- Holds a camera and a lidar under a drone's nose, both looking forward.
- Datum: middle of the cross member's top face; y rearward, z up. The member is 30 mm wide and 60 mm deep, with M4 threads in its underside at (±32, ±8).
- Lidar: 0.5 kg, 61 mm wide, y −135 to −44, top face at z −124. M3 threads in the top at (±16, −100) and (±16, −68).
- Camera: 0.125 kg, stands at z −88, with M3 threads in its base at (±36, −124).
- Load: 3 g. The rotors have two blades each and turn at about 1600 rpm in hover with a full tank, 1130 rpm with an empty one and 2400 rpm at full power.
- Rain, spray, 0 to 40 °C.
- Needed: 200 a year.

Two units at different heights hang ahead of one narrow beam, so the mount is a bracket with a shelf and a tub below it. Printed aluminium makes the pockets in one piece without a tool. They open straight up or down, so the print's supports can be reached, and a casting mould would need no slides for them. At the price of printed aluminium, 200 a year would soon repay that mould, but the walls may still change, so it waits for the first flights. Spray would pit bare aluminium, so the mount is painted.

An 8 mm flange bolts under the member. From it, 3.5 mm side walls and a sloping web of about 4 mm lead forward to the 4 mm shelf, where the camera stands. The lidar hangs under a tapered tub with 2.5 mm walls. The tub is open above, so its screws are reached from the top through a 4 mm floor. With the screws in the floor's only holes, it would hold almost 0.1 litre of rain, so a 5 mm drain hole leads out through each side wall at y −100, sunk 0.5 mm into the floor.

At 3 g the two units and the mount's own weight load each front screw with about 55 N, so strength is ample. Stiffness decides the material. In plain PA12 I estimate the first resonance at 27 Hz, and 1600 rpm is 26.7 Hz, so the mount would resonate in hover. The blades pass at twice the rotors' speed, 38 to 53 Hz in hover and 80 Hz at full power, so the resonance must lie above 80 Hz. Aluminium-filled PA12, with 3.8 GPa against 1.7 GPa, would reach only 40 Hz. So the mount is aluminium: with 70 GPa, the resonance rises to about 27 × √(70 / 1.7) = 173 Hz, less what is lost because the mount itself weighs 0.24 kg instead of 0.09 kg and the cross member gives a little too. It must be measured in the first flights, and may still need thicker walls.

CAD program (CadQuery, mm):

```python
"""Sensor mount, printed in aluminium. Hangs under the front cross member, with the camera on its shelf and the lidar under it."""

import math
import cadquery as cq

CLEAR = {3: 3.4, 4: 4.5, 5: 5.5, 6: 6.6, 8: 9}  # ISO 273 medium
MEMBER_W = 30
MEMBER_H = 60
MOUNT_W, MOUNT_T, MOUNT_SCREWS = 84, 8, [(x, y) for x in (-32, 32) for y in (-8, 8)]
SHELF_Z = -88
SHELF_T = 4
LIDAR_TOP = -124
LIDAR_SCREWS = [(x, y) for x in (-16, 16) for y in (-100, -68)]
DRAIN_D, DRAIN_Y, DRAIN_SINK = 5, -100, 0.5  # sunk a little into the tub's floor
CAMERA_SCREWS = [(-36, -124), (36, -124)]


def prism(corners, width):
    """A side profile through corners (y, z), extruded across the width."""
    return cq.Workplane("YZ").polyline(corners).close().extrude(width / 2, both=True)


def holes(points, z, diameter, depth):
    return cq.Workplane("XY", origin=(0, 0, z)).pushPoints(points).circle(diameter / 2).extrude(depth)


def drafted(size, z0, z1, inset=0, draft=1.5):
    """A rounded block (width, length, radius) that narrows from z0 to z1."""
    width, length, radius = size
    steps = [(z0, inset), (z1, inset + abs(z1 - z0) * math.tan(math.radians(draft)))]
    sections = [
        cq.Sketch().rect(width - 2 * i, length - 2 * i).vertices().fillet(radius - i).moved(cq.Location((0, 0, z)))
        for z, i in steps
    ]
    return cq.Workplane("XY").placeSketch(*sections).loft(ruled=True)


back, under, floor = MEMBER_W / 2, -MEMBER_H - MOUNT_T, SHELF_Z - SHELF_T
mount = (
    prism([(back, -MEMBER_H), (-24, -MEMBER_H), (-92, SHELF_Z), (-138, SHELF_Z), (-138, floor), (-22, floor), (back, under)], MOUNT_W)
    .edges(cq.selectors.NearestToPointSelector((0, -22, floor)))
    .fillet(20)
    .cut(prism([(back + 1, under), (-15, under), (-41, floor), (back + 1, floor)], MOUNT_W - 7))
    .cut(prism([(-20, -MEMBER_H), (-100, -MEMBER_H), (-100, SHELF_Z), (-43, SHELF_Z), (-20, -MEMBER_H - 7)], MOUNT_W - 7))
    .union(drafted((62, 64, 12), SHELF_Z - 3, LIDAR_TOP, draft=6).translate((0, -84, 0)))
    .cut(drafted((62, 64, 12), SHELF_Z, LIDAR_TOP + 4, 2.2, 6).translate((0, -84, 0)))
    .cut(holes(MOUNT_SCREWS, -MEMBER_H, CLEAR[4], -MOUNT_T))
    .cut(holes(LIDAR_SCREWS, LIDAR_TOP, CLEAR[3], 4))
)
for side in (-1, 1):  # rain leaves the tub through its side walls, as the lidar covers the floor
    drain = cq.Workplane("YZ", origin=(side * 31, DRAIN_Y, LIDAR_TOP + 4 - DRAIN_SINK + DRAIN_D / 2))
    mount = mount.cut(drain.circle(DRAIN_D / 2).extrude(-side * 7))
mount = mount.cut(holes(CAMERA_SCREWS, SHELF_Z, CLEAR[3], -SHELF_T))

result = mount
```
